- Idler pivot for the tilting head of a desktop solar tracker, opposite the servo that drives it.
- Fixed to: a 2 mm arm with an M2 thread on the tilt axis. The screw is 6 mm long with a 3.4 mm head.
- Turns in: a 5.0 mm reamed hole in a 2 mm aluminium cheek.
- Between arm and cheek there is a 0.5 mm gap.
- Must keep the arm from leaving the cheek, yet never clamp it, even with 0.5 mm of error in the bent parts.
- Load: about 0.8 N radially. Motion: 80° back and forth, slowly.
- Runs without oil, in classrooms and outdoors in dry weather.
- 1,000 a year.

A screw alone would wear the cheek with its thread and pinch it when tightened. A shouldered brass bush gives a smooth journal and a fixed length, and C360 turns cleanly from bar in one setting, with a light facing cut after parting.

The journal is 4.94 mm in diameter, 0.06 mm under the hole. Its length is 3.2 mm: the 0.5 mm gap, the 2 mm cheek and 0.7 mm of end play, which covers the 0.5 mm bending error. The screw clamps the bush to the arm while the cheek stays free.

An 8 mm flange, 0.8 mm thick, overlaps the hole by 1.5 mm all round and keeps the arm in place. The bush is 4 mm long overall, so a 6 mm screw uses the arm's full 2 mm of thread. The bore is 2.1 mm, close on the M2 screw to keep the journal central. A 0.3 mm chamfer leads it into the hole.

Pressure is only 0.8 / (4.94 × 2) = 0.08 N/mm², so dry running is fine.

The part in CadQuery (millimetres):

```python
"""Pivot bush."""

import cadquery as cq

T = 2  # all aluminium plates
PIVOT_D, PIVOT_PLAY, PIVOT_FLANGE_D, PIVOT_FLANGE_T, PIVOT_END_PLAY = 5, 0.06, 8, 0.8, 0.7  # idler pivot
ARM_GAP = 0.5
PIVOT_SLEEVE = ARM_GAP + T + PIVOT_END_PLAY
PIVOT_BORE, PIVOT_EDGE = 2.1, 0.3

bush = (
    cq.Workplane("XY")
    .circle((PIVOT_D - PIVOT_PLAY) / 2)
    .extrude(PIVOT_SLEEVE)
    .faces(">Z")
    .workplane()
    .circle(PIVOT_FLANGE_D / 2)
    .extrude(PIVOT_FLANGE_T)
    .faces("<Z")
    .edges()
    .chamfer(PIVOT_EDGE)
    .faces(">Z")
    .workplane()
    .hole(PIVOT_BORE)
)

result = bush
```
